- One of four folding arms of a small quadcopter; 200 a year.
- Datum: pivot axis at the lower deck's seat; x runs out to the motor, z up.
- Two decks, 9 apart, clamp the inner end. M3 screws pass through at x 0 (the pivot) and x 12. The seat is 13.6 wide and starts 4.6 behind the pivot.
- Motor axis at x 80, vertical: four M2 threads on a 12 mm circle, at 45° to x. The turning bell is 17.7 across and starts 3.6 above the mounting face. The motor needs cooling air from above.
- Three 1.2 mm motor leads must reach the inner end, protected, past both screws.
- Loads at the motor: 2 N up in flight, 16 N sideways when folded by hand.
- The mounting face reaches 60 °C on hot days, and for a few seconds almost 70 °C.

At 60 °C PLA would soften, so the arm is PETG, which bears 70 °C. It prints lying down with the motor cup upward; the beads then run along the tube, and its bore needs no support.

The root is 13.5 mm wide and 9 mm high, to fit the seat and fill the gap between the decks. Inside, two ducts run past a 5.2 mm web that holds both screws. The leads take one of them, on the left or the right according to the corner.

The tube is an ellipse 9.6 mm wide, cut flat underneath to 8.7 mm high so that it lies on the bed. Sideways folding loads it most near the root: 16 N × 59.5 mm on about 70 mm³ gives 14 MPa. The bore therefore narrows from 7.2 × 6.2 mm to 5.6 × 5.4 mm there, which still passes three leads.

The cup has a 20 mm bore, 1.15 mm clear of the bell all round, and a 1.6 mm floor. Three 4 mm vents between the motor screws let the cooling air out; the leads leave on the fourth side.

The model, in CadQuery:

```python
"""Boom. The hinge is at the origin, the motor on +x."""

import cadquery as cq

M2_CLEAR = 2.4
M3_CLEAR = 3.3
BOOM_L = 80  # hinge to rotor
SLOT_R = 12  # hinge to slot screw
ROOT_H = 9  # the booms' roots, on which the upper frame lies
ROOT_BACK, ROOT_FRONT, ROOT_W, ROOT_CHAMFER = 4.4, 16, 13.5, 0.6
NECK_END, NECK_SWELL, COLLAR_L = 18.7, 0.2, 1.8
TUBE_W, TUBE_H, TUBE_Z = 9.6, 9, 4.2
BORE_W, BORE_H = 7.2, 6.2
THROAT_W, THROAT_H, THROAT_END = 5.6, 5.4, 34  # the bore narrows toward the neck, which bears the folding force
DUCT_W, DUCT_H, WEB_W = 11, 5.8, 5.2  # two wire ducts beside the screws
SCOOP_DEEP, SCOOP_H = 1.5, 7.4
ROOT_SINK = 4.4
CUP_D, CUP_BORE, CUP_H, CUP_FLOOR, CUP_CHAMFER, CUP_COVE = 22.4, 20, 12, 1.6, 0.5, 1.5
FLARE_L, FLARE = 4.2, 0.8
GUSSET_D, GUSSET_L = 1.6, 3
SHAFT_HOLE, VENT_D = 5, 4  # under the motor's shaft, and between the arms of its base
MOTOR_PCD = 12


def across(x, z=TUBE_Z):
    """The workplane across a boom at x, with its origin at height z."""
    return cq.Workplane("YZ", origin=(x, 0, z))


def make_tube(*sections):
    """A solid with straight sides through ellipses, each given as (x, width, height)."""
    ellipses = [
        cq.Sketch().ellipse(width / 2, height / 2).moved(cq.Location((0, 0, x)))
        for x, width, height in sections
    ]
    return across(0).placeSketch(*ellipses).loft(ruled=True)


def make_wire_way():
    """The room for the motor leads: the tube's bore, which parts into two ducts beside the screws."""
    duct = cq.Sketch().rect(DUCT_W, DUCT_H).vertices().fillet(1.5)
    throat = cq.Sketch().ellipse(THROAT_W / 2, THROAT_H / 2)
    duct_end = ROOT_FRONT - 0.5
    way = (
        across(duct_end)
        .placeSketch(duct, throat.moved(cq.Location((0, 0, NECK_END - duct_end))))
        .loft()
    )
    bore = make_tube(
        (NECK_END, THROAT_W, THROAT_H),
        (THROAT_END, BORE_W, BORE_H),
        (BOOM_L - MOTOR_PCD / 2, BORE_W, BORE_H),
    )
    ducts = across(-ROOT_BACK).placeSketch(duct).extrude(ROOT_BACK + duct_end)
    web = (
        cq.Workplane("XY", origin=(SLOT_R / 2, 0, 0))
        .slot2D(SLOT_R + WEB_W, WEB_W)
        .extrude(ROOT_H)
    )
    return way.union(bore).union(ducts).cut(web)


cup_wall = BOOM_L - CUP_D / 2
scoop_r = (SCOOP_H**2 / 4 + SCOOP_DEEP**2) / (2 * SCOOP_DEEP)
way = make_wire_way()

# Root block and its chamfered neck
root = (
    cq.Sketch()
    .rect(ROOT_W, ROOT_H + FLARE)
    .vertices(">Y")
    .chamfer(ROOT_CHAMFER)
    .moved(cq.Location((0, -(ROOT_H + FLARE) / 2, 0)))
)
neck = (
    cq.Sketch()
    .ellipse(TUBE_W / 2 + NECK_SWELL, TUBE_H / 2 + NECK_SWELL)
    .moved(cq.Location((0, TUBE_Z - ROOT_H, NECK_END - ROOT_FRONT)))
)
boom = across(ROOT_FRONT, ROOT_H).placeSketch(root, neck).loft()
boom = boom.union(
    across(ROOT_FRONT, ROOT_H).placeSketch(root).extrude(-(ROOT_BACK + ROOT_FRONT))
)

# Elliptical tube, flared at both ends
boom = boom.union(
    make_tube(
        (NECK_END, TUBE_W + 2 * NECK_SWELL, TUBE_H + 2 * NECK_SWELL),
        (NECK_END + COLLAR_L, TUBE_W, TUBE_H),
        (cup_wall - FLARE_L / 3, TUBE_W, TUBE_H),
        (cup_wall + 2 * FLARE_L / 3, TUBE_W + 2 * FLARE, TUBE_H + 2 * FLARE),
    )
)

# Motor cup and its gusset
boom = boom.union(
    cq.Workplane("XY", origin=(BOOM_L, 0, CUP_H))
    .circle(CUP_D / 2)
    .extrude(-(CUP_H + 2 * FLARE))
)
boom = boom.cut(
    cq.Workplane("XY").rect(4 * BOOM_L, 4 * BOOM_L).extrude(-BOOM_L)
)  # flat on the print bed
boom = boom.edges(">Z").chamfer(CUP_CHAMFER)
gusset = (
    cq.Workplane("XZ", origin=(cup_wall + 0.5, 0, CUP_H - CUP_CHAMFER))
    .polyline([(0, 0), (-0.5, 0), (-GUSSET_L - 1.5, -GUSSET_L - 0.5), (0, -GUSSET_L - 0.5)])
    .close()
    .extrude(GUSSET_D / 2, both=True)
    .edges(cq.selectors.LengthNthSelector(-1))
    .fillet(GUSSET_D / 2 - 0.1)
)
pocket = (
    cq.Workplane("XY", origin=(BOOM_L, 0, CUP_FLOOR))
    .circle(CUP_BORE / 2)
    .extrude(CUP_H)
    .faces("<Z")
    .edges()
    .chamfer(CUP_COVE)
)
boom = boom.union(gusset).cut(pocket)
boom = (
    boom.copyWorkplane(cq.Workplane("XY", origin=(BOOM_L, 0, 0)))
    .circle(SHAFT_HOLE / 2)
    .cutThruAll()
    .polarArray(MOTOR_PCD / 2, 45, 360, 4)
    .circle(M2_CLEAR / 2)
    .cutThruAll()
    .polarArray(MOTOR_PCD / 2, -90, 180, 3)
    .circle(VENT_D / 2)
    .cutThruAll()
)

# Way of the leads, scooped out where they leave the root
scoop = (
    cq.Workplane("XZ", origin=(SCOOP_DEEP - ROOT_BACK - scoop_r, 0, ROOT_H / 2))
    .circle(scoop_r)
    .extrude(ROOT_W, both=True)
)
boom = boom.cut(way).cut(scoop)
boom = (
    boom.copyWorkplane(cq.Workplane("XY", origin=(0, 0, ROOT_H)))
    .pushPoints([(0, 0), (SLOT_R, 0)])
    .cskHole(M3_CLEAR, ROOT_SINK, 90)
)

result = boom
```
